- First reduction behind a small motor: turns the drive through 90° at 3:1 and passes it on at 4:1.
- Datum: the point where this gear's axis crosses the motor's at a right angle; z runs along this gear's axis.
- Motor pinion: 12 straight bevel teeth, module 0.5, 20°, profile shift +0.3. It meshes on the side of positive z and starts 6.4 mm from the datum.
- Driven wheel: 48 spur teeth, module 0.5, shift -0.3, axis parallel and 15 mm away, face from z -0.5 to -3.5.
- It turns on a fixed steel pin of 2 mm, between end stops at z 5.6 and -4.5.
- Motor: 7,000 rpm running, 3 mN·m at stall.
- Greased, closed housing. 200,000 a year.

3:1 against 12 teeth gives 36 bevel teeth, and 4:1 into 48 gives 12 spur teeth. Twelve teeth at 20° would be undercut, so the small gear takes a shift of +0.3 and the bevel gear -0.3, to suit their mates.

Both sets of teeth face the same way. One mould half can therefore form them together with the bore, and no parting error puts them out of line. Acetal runs on the greased pin without a bush.

At stall the spur teeth carry 3 x 3 / 3 = 3 N. Over a 3 mm face, with a form factor of 0.3, that is 3 / (3 x 0.5 x 0.3) = 7 MPa, which acetal bears easily.

The spur teeth run from z 0 to -4, 0.5 mm past the wheel on each side. A 7.4 mm neck closes their inner ends and joins them to the bevel disc, 18.2 mm across. The 2.2 mm bore goes through all 9.5 mm, which keeps the gear from tilting, and opens slightly under the spur teeth for draft.

The part in build123d (millimetres):

```python
"""Bevel cluster gear."""

import math
from build123d import *

DRAFT = 1
CORE_DRAFT = 0.5
LEAD_IN = 0.3
RUN_BORE = 2.2
MODULE, PRESSURE_ANGLE, BACKLASH, SHIFT = 0.5, 20, 0.12, 0.3
PINION_TEETH = 12
BEVEL_TEETH = 36
GEAR_Z = 38  # height of the motor's axis in the product; here that axis is at z 0, and z points down
GEAR_TOP = 42
BEVEL_DISC = 5
BEVEL_BACK = 5.5
BEVEL_R = 9.1
PINION_NECK_D = 7.4


def tan(degrees):
    return math.tan(math.radians(degrees))


def polar(radius, degrees, centre=(0, 0)):
    return centre[0] + radius * math.cos(math.radians(degrees)), centre[1] + radius * math.sin(math.radians(degrees))


CUT = Mode.SUBTRACT


def turned(profile, at=(0, 0), rounds=(), mode=Mode.ADD):
    """Revolves a profile of (radius, z) about a vertical axis; rounds lists (corner, radius)."""
    with BuildSketch(Plane.XZ) as section:
        Polygon(*profile, align=None)
        for corner, radius in rounds:
            fillet(section.vertices().sort_by_distance((*profile[corner], 0))[0], radius)
    with BuildPart() as ring:
        revolve(section.sketch, Axis.Z)
    add(ring.part.moved(Pos(*at)), mode=mode)


def post(at, d, root, tip, draft=DRAFT, mode=Mode.ADD):
    """A round boss or cored hole, d across at its tip and wider toward its root."""
    turned([(0, root), (d / 2 + abs(tip - root) * tan(draft), root), (d / 2, tip), (0, tip)], at, mode=mode)


def bore(at, d, mouth, end, through=False):
    """A straight hole with a lead-in at its mouth, and at its far end too if it goes through."""
    step, r = math.copysign(LEAD_IN, end - mouth), d / 2
    far = [(r, end - step), (r + LEAD_IN, end)] if through else [(r, end)]
    turned([(0, mouth), (r + LEAD_IN, mouth), (r, mouth + step), *far, (0, end)], at, mode=CUT)


def tooth_flank(teeth, shift):
    """Root, middle and tip of an involute flank, as (radius, degrees from the tooth's middle)."""
    pitch = MODULE * teeth / 2
    base = pitch * math.cos(math.radians(PRESSURE_ANGLE))
    root, tip = pitch - MODULE * (1.25 - shift), pitch + MODULE * (1 + shift)
    thickness = MODULE * (math.pi / 2 + 2 * shift * tan(PRESSURE_ANGLE)) - BACKLASH / 2

    def involute(radius):
        angle = math.acos(min(1, base / radius))
        return math.tan(angle) - angle

    return [(r, math.degrees(thickness / 2 / pitch + involute(pitch) - involute(r))) for r in (root, (max(root, base) + tip) / 2, tip)]


def spur_teeth(teeth, shift, z0, z1):
    """A spur gear with a tooth on +X."""
    flank, step = tooth_flank(teeth, shift), 360 / teeth
    with BuildSketch(Plane.XY.offset(z0)) as outline:
        with BuildLine():
            for k in range(teeth):
                rising, falling = ([polar(r, k * step + side * half) for r, half in flank] for side in (-1, 1))
                ThreePointArc(*rising)
                Line(rising[2], falling[2])
                ThreePointArc(*falling[::-1])
                Line(falling[0], polar(flank[0][0], (k + 1) * step - flank[0][1]))
        make_face()
    extrude(outline.sketch, z1 - z0, dir=(0, 0, 1))


def cone_angle(teeth, mate, shift):
    """Half angle of a bevel gear's face cone."""
    return math.degrees(math.atan2(teeth, mate) + math.atan2(1 + shift, math.hypot(teeth, mate) / 2))


def bevel_gaps(teeth, mate, shift, near=0.55, far=1.4):
    """Cuts the gaps of a straight bevel gear whose apex is the origin and whose back is toward +Z; a tooth stays on +X."""
    cone, length = math.atan2(teeth, mate), MODULE * math.hypot(teeth, mate) / 2
    virtual = teeth / math.cos(cone)  # the spur gear that the back cone unrolls to
    flank = [polar(r, 180 / virtual - half, (-MODULE * virtual / 2, 0)) for r, half in tooth_flank(virtual, shift)]
    above = (flank[2][0] + 0.2, flank[2][1] + 0.05)
    along = Vector(math.sin(cone), 0, math.cos(cone))
    sections = []
    for size in (near, far):
        with BuildSketch(Plane(along * length * size, (math.cos(cone), 0, -math.sin(cone)), along)) as section:
            with BuildLine():
                left, right = ([(x * size, side * y * size) for x, y in (*flank, above)] for side in (1, -1))
                ThreePointArc(*right[:3])
                Polyline(right[2], right[3], left[3], left[2])
                ThreePointArc(*left[2::-1])
                Line(left[0], right[0])
            make_face()
        sections.append(section.sketch.face())
    with BuildPart() as gap:
        loft(sections, ruled=True)
    with PolarLocations(0, teeth, 180 / teeth):
        add(gap.part, mode=CUT)


with BuildPart() as cluster:
    slope, inner, r, web, back = tan(cone_angle(BEVEL_TEETH, PINION_TEETH, -SHIFT)), 6.6, BEVEL_R, 3.3, BEVEL_DISC
    turned([(0, web), (inner - 0.1, web), (inner, inner / slope), (r, r / slope), (r, back), (0, back)])
    bevel_gaps(BEVEL_TEETH, PINION_TEETH, -SHIFT, 0.65, 1.1)
    spur_teeth(PINION_TEETH, SHIFT, GEAR_Z - GEAR_TOP, 0)
    post((0, 0), PINION_NECK_D, web, 0)
    post((0, 0), 4.6, back, BEVEL_BACK)
    bore((0, 0), RUN_BORE, BEVEL_BACK, GEAR_Z - GEAR_TOP, True)
    post((0, 0), RUN_BORE + 0.02, GEAR_Z - GEAR_TOP, 0, CORE_DRAFT, CUT)

result = cluster.part
```
